The cowl is the top cover of a pool cleaner. It dresses the area round suction tube and feed mast and keeps a sealed float in place. Measure from the floor under the tube's axis: x right, y forward, z up, in mm.

Below it lies the curved housing, with two seats at (-22,50,163) and (26,54,169.5) for 4.2 x 16 tapping screws that come up from below through 3 mm of the housing, so that 13 mm enter the cowl. The bag's collar stands at the origin on the suction tube, which is 80 across, from z 225 up and must turn freely. It is 82 across beside the cowl and widens to 82.5 at its top. The mast is 30 across at (0,-67).

The float is a barrel lying along y at z 215, from y -207 to -91. It is 68 across at y -150, about 40 at its ends, and lifts with about 2.5 N. It has its own screw to the housing.

The part sits in full sun and chlorinated water, and takes knocks in a carton dropped from 0.8 m. Make 40,000 a year.

Sun is the main enemy here and the loads are small, so I choose ASA, which keeps its colour and surface outdoors. Injection moulding gives the curved skin, 2.8 mm thick.

The shape is an arched dome, highest at z 240 beside the mast, that runs down to the housing at the front and ends at the rear in a rounded wing. Its lower edges are cut in a wave and stay clear of the housing behind. The mould parts just under the skin, so that its core can form that edge.

The float is taller than the dome, so it shows through an opening cut 0.1 mm larger than the barrel. That close edge is also the glue line that holds the float. Round holes leave about 0.7 mm round the collar and 0.8 mm round the mast.

Two bosses inside, 8.4 mm across at the foot, take the tapping screws directly, so the outside stays plain.

The model, in build123d:

```python
"""Cowl."""

import functools
import math
from build123d import *

TYRE_R = 87.5
AXLE_Z = TYRE_R
MAST_Y = -67
DRAFT = 0.7
SLOPE = math.tan(math.radians(DRAFT))
TAPPING_PILOT = 3.3
NOSE_Z = (80, 110, 130, 148, 163, 178, 190, 194)  # heights of the rows below
NOSE_ROWS = {  # x: the y of nose and deck at each height
    -95: (48, 42, 29, 11, -11, -37, -70, -112),
    -50: (88, 80, 65, 41, 14, -16, -54, -106),
    -5: (116, 108, 94, 72, 47, 10, -39, -100),
    40: (136, 129, 117, 98, 73, 23, -35, -100),
    85: (143, 137, 126, 108, 83, 33, -31, -100)}
DECK_TAIL = ((-165, 192.5), (-240, 187))
FLANK_ROWS = (  # y; right: x at the seam, x and z of the crease; left: the same
    (-230, 41, 31, 162, -44, -22, 165),
    (-188, 48.5, 40, 169, -58, -41, 173),
    (-146, 56, 51, 175, -69, -55, 178),
    (-104, 61, 57, 180, -75, -64, 177),
    (-62, 65, 60, 181, -78, -69, 172),
    (-20, 68, 62, 178, -80, -74, 158),
    (22, 67, 63, 170, -82, -78, 136),
    (64, 64, 60, 156, -81, -79, 110),
    (106, 56, 53, 132, -78, -77, 99),
    (148, 44, 42, 104, -74, -73, 97))
LEDGE = 3
BAND_LEAN = 0.5
TROUGH_ROWS = ((-222, -14, 16, 193), (-190, -28, 28, 184), (-150, -42, 39, 178), (-100, -50, 47, 177), (-50, -56, 53, 175), (-10, -54, 54, 172), (28, -20, 30, 182))  # y, left and right x at z = 200, floor
COWL_SCREWS = ((-22, 50, 163), (26, 54, 169.5))
COWL_WALL, COWL_FOOT_Z, COWL_FULL = 2.8, 118, 2.5
COWL_ROWS = (  # y, half width at the foot, top
    (-244, 36, 224), (-220, 44, 227), (-198, 50, 229), (-172, 55, 232), (-140, 58, 236), (-104, 60, 239), (-68, 60, 240), (-36, 61, 238),
    (-8, 61, 231), (18, 60, 221), (40, 56, 207), (56, 48, 192), (68, 38, 175), (77, 27, 158), (83, 16, 141), (86, 9, 130))
COWL_TIP, WING_TIP_L, WING_TIP_W = (-232, 221), 84, 44.5
COWL_EDGE_RIGHT = ((-205, 211), (-168, 205), (-130, 211), (-100, 219), (-67, 223), (-35, 220), (-8, 208), (10, 194), (24, 170), (32, 140))  # y, z
COWL_EDGE_LEFT = ((-205, 212), (-172, 207), (-135, 213), (-105, 222), (-72, 226), (-42, 221), (-24, 208), (-13, 191), (-7, 168), (-4, 140))
FLOAT_Z = 215
FLOAT_CROWN = 0.8
FLOAT_PROFILE = ((19, -207), (29, -186), (34, -150), (30.5, -120), (20, -91))  # r, y
MAST_R = 15
COLLAR_R = 41


def polar(r, degrees):
    return r * math.cos(math.radians(degrees)), r * math.sin(math.radians(degrees))


def along_x(x, y=0.0, z=0.0, way=1):
    """A work plane that looks along x: u forward (backward if way is -1), v up."""
    return Plane((x, y, z), x_dir=(0, way, 0), z_dir=(way, 0, 0))


def astern(y, x=0.0, z=0.0):
    """A work plane that looks backward: u to the right, v up."""
    return Plane((x, y, z), x_dir=(1, 0, 0), z_dir=(0, -1, 0))


def upright(x, y, z=0.0):
    return Plane((x, y, z), x_dir=(1, 0, 0), z_dir=(0, 0, 1))


def outline(corners, plane=Plane.XY):
    """A face through (u, v) corners; a third number rounds that corner."""
    points, runs = [Vector(*c[:2]) for c in corners], []
    for k, corner in enumerate(corners):
        p = points[k]
        if len(corner) == 2:
            runs.append((p,))
            continue
        a, b = (points[k - 1] - p).normalized(), (points[(k + 1) % len(points)] - p).normalized()
        half = math.acos(a.dot(b)) / 2
        reach = corner[2] / math.tan(half)
        runs.append((p + a * reach, p + (a + b).normalized() * (corner[2] / math.sin(half) - corner[2]), p + b * reach))
    edges = []
    for run, following in zip(runs, runs[1:] + runs[:1]):
        edges += [Edge.make_three_point_arc(*run)] if len(run) == 3 else []
        edges.append(Edge.make_line(run[-1], following[0]))
    return plane * Face(Wire(edges))


def turned(profile, plane=Plane.XY, arc=360):
    """An (r, z) profile revolved about the plane's normal."""
    return plane * Solid.revolve(outline(profile, Plane.XZ), arc, Axis.Z)


def peg(x, y, z0, z1, d, slope=SLOPE):
    """An upright boss or hole, d across at z0, whose radius changes by slope toward z1."""
    return turned([(0, z0), (d / 2, z0), (d / 2 + slope * abs(z1 - z0), z1), (0, z1)], upright(x, y))


def slab(x0, x1, y0, y1, z0, z1):
    return Solid.make_box(abs(x1 - x0), abs(y1 - y0), abs(z1 - z0), upright(min(x0, x1), min(y0, y1), min(z0, z1)))


def inset(corners, by, closed=True):
    """The corners moved to the left of their run, which is inward for a counter-clockwise outline."""
    points, moved = [Vector(*c[:2]) for c in corners], []
    for k, p in enumerate(points):
        before = (p - points[k - 1]).normalized() if k or closed else None
        after = (points[(k + 1) % len(points)] - p).normalized() if k < len(points) - 1 or closed else before
        before = after if before is None else before
        q = p + Vector(-before.Y - after.Y, before.X + after.X) * (by / (1 + before.dot(after)))
        turn = math.copysign(by, before.cross(after).Z)
        moved.append((q.X, q.Y, *(max(r - turn, 0.4) for r in corners[k][2:])))
    return moved


def curve(points, plane=Plane.XY):
    """A spline through (u, v) points at even parameters, so that the sections of a loft run in step."""
    return Edge.make_spline([plane.from_local_coords(tuple(p)) for p in points], parameters=list(range(len(points))))


def section(runs, plane):
    """A closed wire through runs of points: a spline through each longer run, and lines between the runs."""
    edges = []
    for run, following in zip(runs, runs[1:] + runs[:1]):
        edges += [curve(run, plane)] if len(run) > 1 else []
        edges.append(Edge.make_line(plane.from_local_coords(run[-1]), plane.from_local_coords(following[0])))
    return Wire(edges)


def deck_body(wall):
    """Nose and deck, lofted across the cleaner."""
    sections = []
    for x, ys in NOSE_ROWS.items():
        run = inset([*zip(ys, NOSE_Z), *DECK_TAIL], wall * 1.1, closed=False)
        sections.append(section([run, [(DECK_TAIL[-1][0], 70)], [(run[0][0], 70)]], along_x(x)))
    return Solid.make_loft(sections)


def upper_flanks(wall):
    """The side walls with their crease, ledge and band, lofted along the cleaner."""
    def side(seam, x, z, way):
        seam, x = seam - way * wall, x - way * wall
        rise = [(seam + (x - seam) * 0.3 * t + (x - seam) * 0.7 * t * abs(t) ** 1.5 - way * 0.012 * (z - AXLE_Z) * t, AXLE_Z + (z - wall - AXLE_Z) * t) for t in (-6 / (z - AXLE_Z), 0.35, 0.7, 1)]
        ledge = (rise[-1][0] - way * (LEDGE - wall * 0.3), z + 1 - wall)
        return rise, ledge, (ledge[0] - way * BAND_LEAN * 42, ledge[1] + 42)
    sections = []
    for y, *sizes in FLANK_ROWS:
        (right, right_ledge, right_band), (left, left_ledge, left_band) = side(*sizes[:3], 1), side(*sizes[3:], -1)
        squeeze = lambda p, way: (way * max(way * p[0], 2), p[1])
        right_band, left_band = squeeze(right_band, 1), squeeze(left_band, -1)
        sections.append(section([right, [right_ledge], [right_band], [(right_band[0], 240)], [(left_band[0], 240)], [left_band], [left_ledge], left[::-1]], astern(y)))
    return Solid.make_loft(sections)


def trough(wall):
    """The hollow between the shoulders, in which float and mast stand."""
    sections = []
    for y, left, right, floor in TROUGH_ROWS:
        run = inset([(left, 200), (0.68 * left, floor + 0.33 * (200 - floor)), (0, floor), (0.68 * right, floor + 0.33 * (200 - floor)), (right, 200)], -wall, closed=False)
        sections.append(section([run, [(run[-1][0], 215)], [(run[0][0], 215)]], astern(y + math.copysign(wall, y))))
    return Solid.make_loft(sections)


@functools.cache
def upper_hull(wall):
    return (deck_body(wall) & upper_flanks(wall)).solid().cut(trough(wall)).solid()


def roof_z(body, x, y):
    return max(point.Z for point, _ in body.find_intersection_points(Axis((x, y, 0), (0, 0, 1))))


@functools.cache
def cowl_dome(wall):
    """The surface that cowl and wing are cut from."""
    sections = []
    for k, (y, half, top) in enumerate(COWL_ROWS):
        before, after = COWL_ROWS[max(k - 1, 0)], COWL_ROWS[min(k + 1, len(COWL_ROWS) - 1)]
        dy, dz = after[0] - before[0], after[2] - before[2]
        lean = math.atan2(-dz, dy)
        y, half, top = y - wall * math.sin(lean) * (0.85 if k else 4), half - wall * (1 - 0.25 * math.sin(lean) ** 2), top - wall * (math.cos(lean) + 0.15 * math.sin(lean))
        arch = [(math.copysign(abs(c) ** (2 / COWL_FULL), c) * half, COWL_FOOT_Z + abs(s) ** (2 / COWL_FULL) * (top - COWL_FOOT_Z)) for c, s in (polar(1, a) for a in (0, 12, 28, 46, 66, 90, 114, 134, 152, 168, 180))]
        sections.append(section([arch], astern(y)))
    return Solid.make_loft(sections)


def cowl_cuts(lift=0.0):
    """What lies under the wing's waved edge, on the right and on the left."""
    cuts = []
    for edge, way in ((COWL_EDGE_RIGHT, 1), (COWL_EDGE_LEFT, -1)):
        run = inset([COWL_TIP, *edge], lift, closed=False)
        face = Face(section([run, [(run[-1][0], 100)], [(-300, 100)], [(-300, run[0][1])]], Plane.YZ))
        cuts.append(Solid.extrude(face, (way * 130, 0, 0)))
    return cuts


def wing_tip_cut():
    """What lies behind the wing's round tip."""
    tip = Face(Wire([Edge.make_ellipse(WING_TIP_W, WING_TIP_L, upright(0, COWL_TIP[0] + WING_TIP_L, 190))]))
    return slab(-70, 70, -260, -175, 195, 245).cut(Solid.extrude(tip, (0, 0, 60)))


def float_body(grow=0.0):
    run = [(r + grow * 1.05, y) for r, y in FLOAT_PROFILE]
    run[0], run[-1] = (run[0][0] - 0.5 * grow, run[0][1] - grow), (run[-1][0] - 0.4 * grow, run[-1][1] + grow)
    return Solid.revolve(Face(section([run, [(0, run[-1][1] + FLOAT_CROWN)], [(0, run[0][1] - FLOAT_CROWN)]], Plane.XY)).rotate(Axis.Y, 90), 360, Axis.Y).moved(Pos(0, 0, FLOAT_Z))


def cowl_holes():
    return [peg(0, 0, 250, 190, 2 * COLLAR_R + 1.2), peg(0, MAST_Y, 250, 228, 2 * MAST_R + 1.4)]


bosses = [peg(x, y, z, 215, 8.4, 0.01) & cowl_dome(COWL_WALL / 2) for x, y, z in COWL_SCREWS]
with BuildPart() as cowl:
    add(cowl_dome(0))
    add(cowl_dome(COWL_WALL).moved(Pos(0, 0, -0.01)), mode=Mode.SUBTRACT)
    for cut in cowl_cuts():
        add(cut, mode=Mode.SUBTRACT)
    add(wing_tip_cut(), mode=Mode.SUBTRACT)
    add(upper_hull(0).moved(Pos(0, 0.15, 0.2)), mode=Mode.SUBTRACT)
    add([float_body(0.1), *cowl_holes()], mode=Mode.SUBTRACT)
    add(bosses)
    add([peg(x, y, z - 1, roof_z(cowl_dome(0), x, y) - 5, TAPPING_PILOT + 0.15, -0.01) for x, y, z in COWL_SCREWS], mode=Mode.SUBTRACT)

result = cowl.part
```
